A bent tube behind a robot holds up a vacuum hose. Two saddles carry the tube, one 70 mm above the other, and this part presses it into each saddle.

Measured from the tube's axis:

- Tube: 22.2 mm outside, steel, painted.
- Saddle: 46 mm wide and 19 mm high, with its face 0.5 mm in front of the axis, toward the robot. It has 5.5 mm holes at ±16 mm.
- M5 screws pass through both parts into threads that begin 36.5 mm in front of the axis and are 10 mm deep.
- One of the two also holds a flat bar, 19 mm wide and 4.8 mm thick, under its screw heads.
- The hose pulls with up to 10 N at the tube's tip, 289 mm off the axis and 770 mm above the lower saddle. The tube must not turn.

Needed: 1,600 a year, for a dry hall.

The tube must be held by friction alone, so the clamp stops 0.5 mm short of the axis. With the saddle that leaves a 1 mm gap, and the screws squeeze the tube instead of closing the joint.

It is a milled block of 6061-T6, anodised, 46 x 19 mm like the saddle, with a round groove and two 5.5 mm holes. Its back is flat for the bar. The depth of 15 mm leaves 8.5 mm of an M5 x 60 screw in the thread. The clamp with the bar takes M5 x 65, which leaves 8.7 mm; an M5 x 60 would leave only 3.7 mm there.

The weakest section is the 3.9 mm behind the tube. With 900 N in each screw it sees about 900 x 10.4 / 48 = 200 MPa, so the screws are tightened only to about 1 N m. Friction then holds 0.15 x 2 x 1,800 N x 11 mm = 6 N m per clamp, against 2.9 N m from the hose.

The model, in CadQuery:

```python
"""Mast clamp."""

import cadquery as cq

CLEAR = {3: 3.4, 4: 4.5, 5: 5.5, 6: 6.6, 8: 9, 10: 11, 16: 18}
MAST = 22.225
CLAMP = (46, 19)
CLAMP_SCREW_Y = 16
CLAMP_CAP = 15


def clamp_half(depth):
    """Half of a mast clamp; the halves stand 1 apart, so that the screws squeeze the tube."""
    return (
        cq.Workplane("XY", origin=(0.5, 0, 0))
        .box(depth - 0.5, CLAMP[0], CLAMP[1], centered=(False, True, True))
        .edges("|Z")
        .fillet(2)
        .cut(cq.Workplane("XY").cylinder(CLAMP[1], MAST / 2))
    )


depth = CLAMP_CAP

screw_holes = (
    cq.Workplane("YZ")
    .pushPoints([(-CLAMP_SCREW_Y, 0), (CLAMP_SCREW_Y, 0)])
    .circle(CLEAR[5] / 2)
    .extrude(depth)
)

result = clamp_half(depth).cut(screw_holes)
```
